Two of these carry the moving carriage of a laboratory syringe pump; 800 are needed a year.

The carriage slides on bronze bushes of 6.35 mm bore, 29 mm long overall, at up to 127 mm/min. It tilts each rod with up to 2.8 N m anywhere along the way, and the tilt should stay under 0.4°.

Both ends sit in aluminium blocks whose faces are 180 mm apart. The holes are 6.35 mm across and 13 mm deep, and the pair of rods must fix the distance between the blocks. An M4 set screw meets the rod from below, 8 mm behind each face. The rods must still draw out after years of use.

The rods are greased but open to splashes of salt solution.

The rod is both a track and a spacer. To fix the blocks' distance it bottoms in both holes: 180 + 2 × 13 = 206 mm long, with ends faced square and chamfered 0.8 mm.

I make it 6.29 mm in diameter, which gives 0.06 mm of running play in the bushes. With 2.8 N m the bending stress is at most 2800 / 24.4 = 115 MPa. With its ends held, the rod's slope is at worst 2800 × 180 / (12 × 200,000 × 76.8) = 0.0027 rad, or 0.16°. Play in the bushes adds 0.12°; the set screws take up the play in the blocks.

The bushes press on edge when the carriage tilts, and salt water is about, so I choose 420 stainless, hardened to 50 HRC and ground centreless. The ends are turned first, while the bar is soft.

A groove 4.15 mm wide and 5.3 mm across receives each set screw. Burrs from the screw stay about 0.5 mm below the surface, so the rod still draws out.

CAD program (build123d, mm):

```python
"""Guide rod. Along z, with z = 0 in the end block's face."""

from build123d import *

ROD_D = 6.35
ROD_SEAT = 13
ROD_CHAMFER = 0.8
RUN_PLAY = 0.06
GROOVE_D, GROOVE_W, GROOVE_AT = 5.3, 4.15, 8  # for the set screws, measured from the blocks' faces
END_X = -114
RACK_X = 66
ON_Z = (Align.CENTER, Align.CENTER, Align.MIN)


def half_section(*points):
    """The (radius, z) outline of a round piece."""
    with BuildSketch(Plane.XZ, mode=Mode.PRIVATE) as section:
        with BuildLine():
            Polyline(*points, close=True)
        make_face()
    return section.sketch


ROD_SPAN = RACK_X - END_X

with BuildPart() as rod:
    with Locations((0, 0, -ROD_SEAT)):
        Cylinder((ROD_D - RUN_PLAY) / 2, ROD_SPAN + 2 * ROD_SEAT, align=ON_Z)
    chamfer(edges().filter_by(GeomType.CIRCLE), ROD_CHAMFER)
    for z in (-GROOVE_AT, ROD_SPAN + GROOVE_AT):
        revolve(half_section((GROOVE_D / 2, z - GROOVE_W / 2), (ROD_D, z - GROOVE_W / 2), (ROD_D, z + GROOVE_W / 2), (GROOVE_D / 2, z + GROOVE_W / 2)), Axis.Z, mode=Mode.SUBTRACT)

result = rod.part
```
